- Two million a year, one per strainer: the filtering wall of a small cup, which takes over when the cup's floor clogs. It must stop anything above 40 µm.
- It is loaded on a steel mould core, and a polypropylene frame is then shot round it at 200 to 230 °C.
- Core: 24.39 mm across at a shoulder (datum), tapering 0.5° a side. The floor cloth lies 11.2 mm below the shoulder in the mould, and 11.0 mm once the frame has shrunk.
- The frame shrinks 1.6% on cooling, to a bore of 24.0 mm at the datum.
- The frame grips the top 1.7 mm and bottom 1.1 mm. Four ribs, 2.3 mm wide at the top, enclose both faces over the full height.
- Load: about 0.12 kPa of liquid.
- Gamma sterilised; touches cells, media and 70% ethanol. No loose threads.

PA66 monofilament in plain weave gives 40 µm openings at 0.07 mm thick and survives the polypropylene melt. I cut it as a strip on a heated steel-rule die, which seals the threads, and heat-set it to a curl slightly tighter than the core, so that it grips by itself.

The strip is 11 mm high, which leaves 0.2 mm free above the floor cloth in the mould. It is drawn at full height in the shrunk frame, where it just reaches the floor cloth; in practice the gap stays and the side cloth goes slack. Its length is once round the core plus a lap: π × (24.39 + 0.07) + 1 = 77.8 mm. The core tapers, so the blank is slightly curved and closes into a cone.

The ends need no weld, since they lap inside one of the ribs. A 1 mm lap leaves about 0.7 mm of rib on either side for misplacement. When the frame shrinks, 1.2 mm of cloth becomes spare. Shown in the lap, that makes 2.2 mm, still within the rib; in practice it wrinkles in the windows.

The model, in build123d:

```python
"""Side mesh. A strip curled to a cone; its ends lap, unwelded, inside the rib at +X.

Z = 0 is its bottom edge, at the floor mesh; the core's shoulder, the datum, is at Z = 11.
"""

from math import degrees, pi, radians, tan
from build123d import *

HEIGHT = 14.5
BORE_DRAFT = 0.5  # of collar, sleeve and ribs, on the mould's core
SHRINK = 0.016  # of the frame; the cloth keeps its length
FLANGE_T = 1.5
MESH_T = 0.07
SLEEVE_D = 24  # bore at its top edge, which stops at the core's shoulder, under the mouth
SLEEVE_H = 11  # from there down to the floor mesh
SEAM_LAP = 1  # on the mould's core
SEAT_Z = HEIGHT - FLANGE_T
BORE_TAPER = tan(radians(BORE_DRAFT))
CORE_D = SLEEVE_D / (1 - SHRINK)  # under its shoulder
STRIP_L = pi * (CORE_D + MESH_T) + SEAM_LAP  # along the sleeve's top edge


def cloth(z):
    """Radius to the middle of the side mesh at height z above the frame's foot, which is 2 below the sleeve's."""
    return (SLEEVE_D + MESH_T) / 2 - (SEAT_Z - z) * BORE_TAPER


# The 1.2 of cloth that the shrinking frame leaves slack in the windows is drawn in the lap
lap = degrees(STRIP_L / cloth(SEAT_Z)) - 360
with BuildPart() as sleeve:
    for top, turn in ((SLEEVE_D / 2, 360), (SLEEVE_D / 2 + MESH_T, lap)):
        foot = top - SLEEVE_H * BORE_TAPER
        with BuildSketch(Plane.XZ.rotated((0, 0, -lap / 2))):
            Polygon((foot, 0), (foot + MESH_T, 0), (top + MESH_T, SLEEVE_H), (top, SLEEVE_H), align=None)
        revolve(axis=Axis.Z, revolution_arc=turn)

result = sleeve.part
```
